Two tension springs, each 100 mm across and 104 mm apart, help to lift a robot's arm, and they need a guard against fingers and falling grit that moves with their upper end. It is screwed to the upper spring yoke, a block 210 mm wide and 40 mm thick, by two M6 threads in each narrow side, 100 and 128 mm from the upper pivot; the springs lie in the yoke's mid-plane, start 140 mm from that pivot, and end at a lower yoke 160 mm wide, 165 mm from the lower pivot. The upper pivot's pin, up to 56 mm thick, enters the yoke from the arm's side. The pivots stand 795 to 1,102 mm apart as the arm moves, and the guard must stay at least 50 mm short of the lower pivot. Only its own weight and the arm's jerks load it; 300 a year.

A folded sheet hood does much of this with one part; the cell's fence and two strips of foam must do the rest. I use 2 mm DC01, laser-cut and bent three times: a 214 mm face, two 110 mm flanks and a 56 mm lip. It weighs about 5 kg.

Inside, the hood is 210 mm wide, so its flanks lie flat on the yoke and four M6 screws hold it without brackets. The springs take 204 by 100 mm and have 3 mm of air all round. The play of the screws in their 6.6 mm holes would let the hood's far end stand 11 mm off line, so 3 mm strips are held between face and springs there while the screws are tightened. The lip stiffens one free edge and covers part of the fourth side. The rest of that side stays open, so the springs can be seen and the hood slides on along them, past the pivot's pin.

It is 660 mm long and reaches 645 mm below the upper pivot. With the pivots closest it covers the springs whole and ends 150 mm from the lower pivot. At full stretch about 290 mm of spring lies bare, the price of a guard in one piece. So the hood alone does not keep fingers out: a hand also passes through the 156 mm opening in its fourth side. The fence round the robot's cell, whose gate switch stops it, must do that, and nobody may reach in while a brake is released. A longer hood is no cure: with the 100 mm that the lower pivot still allows, about 190 mm of spring would lie bare. Whether the fence is guard enough, or the lower yoke must carry a second guard, is for the lead engineer to decide. The hood's top is open too, 33 mm on each side of the yoke, and would let grit in when the arm stands upright. So before the hood goes on, a strip of closed-cell foam, 210 mm long, 30 mm wide and 35 mm thick, is glued across each face of the yoke, centred 112 mm from the upper pivot. The hood squeezes the foam by 2 mm, and soapy water lets it slide over. On the open side the strip stands out 5 mm further than the springs, and so roofs them. The model below holds the hood alone, since the strips are cut from bought foam and belong to the fitting. The lip is bent first and the corner beside it last, with a gooseneck punch that clears the lip. Brushed edges and powder coating finish it.

The part in CadQuery (millimetres):

```python
"""Spring cover. y runs from the upper pivot down toward the lower one; the lip's free edge is at x = 0, and the pivot's axis runs along z at x = -51, y = 0."""

import cadquery as cq

BRUSHED_EDGE = 0.25  # what the deburring brush takes off the cut edges of sheet
CLEARANCE = {3: 3.4, 4: 4.5, 5: 5.5, 6: 6.6, 8: 9, 10: 11, 12: 13.5, 16: 17.5, 20: 22, 24: 25}
UPPER_YOKE_H = 140
HOOD_W, HOOD_D, HOOD_L, HOOD_T, HOOD_LIP = 214, 110, 660, 2, 56

HOOD_SPOTS = [(0, UPPER_YOKE_H - 12), (0, UPPER_YOKE_H - 40)]

t = HOOD_T
r = 2 * HOOD_T  # outside radius of the bends
right, left = HOOD_LIP, HOOD_LIP - HOOD_W

# Its top is closed on fitting, by a foam strip 210 x 30 x 35 on each face of the yoke
cover = (
    cq.Workplane("XZ", origin=(0, -15, 0))
    # outside of the sheet, from the lip's free edge
    .moveTo(0, 0)
    .lineTo(right - r, 0)
    .tangentArcPoint((right, r), relative=False)
    .lineTo(right, HOOD_D - r)
    .tangentArcPoint((right - r, HOOD_D), relative=False)
    .lineTo(left + r, HOOD_D)
    .tangentArcPoint((left, HOOD_D - r), relative=False)
    .lineTo(left, 0)
    # and back along the inside
    .lineTo(left + t, 0)
    .lineTo(left + t, HOOD_D - r)
    .tangentArcPoint((left + r, HOOD_D - t), relative=False)
    .lineTo(right - r, HOOD_D - t)
    .tangentArcPoint((right - t, HOOD_D - r), relative=False)
    .lineTo(right - t, r)
    .tangentArcPoint((right - r, t), relative=False)
    .lineTo(0, t)
    .close()
    .extrude(-HOOD_L)
)

# corners of the blank
cover = cover.edges().filter(lambda e: abs(e.Length() - HOOD_T) < 0.01).fillet(2)

holes = (
    cq.Workplane("YZ")
    .pushPoints([(y, HOOD_D / 2) for _, y in HOOD_SPOTS])
    .circle(CLEARANCE[6] / 2)
    .extrude(HOOD_W, both=True)
)
cover = cover.cut(holes)

# all cut edges, but not the lines where the bends begin and end
result = (
    cover.edges()
    .filter(lambda e: all(abs(e.Length() - length) > 0.01 for length in (HOOD_T, HOOD_L)))
    .chamfer(BRUSHED_EDGE)
)
```
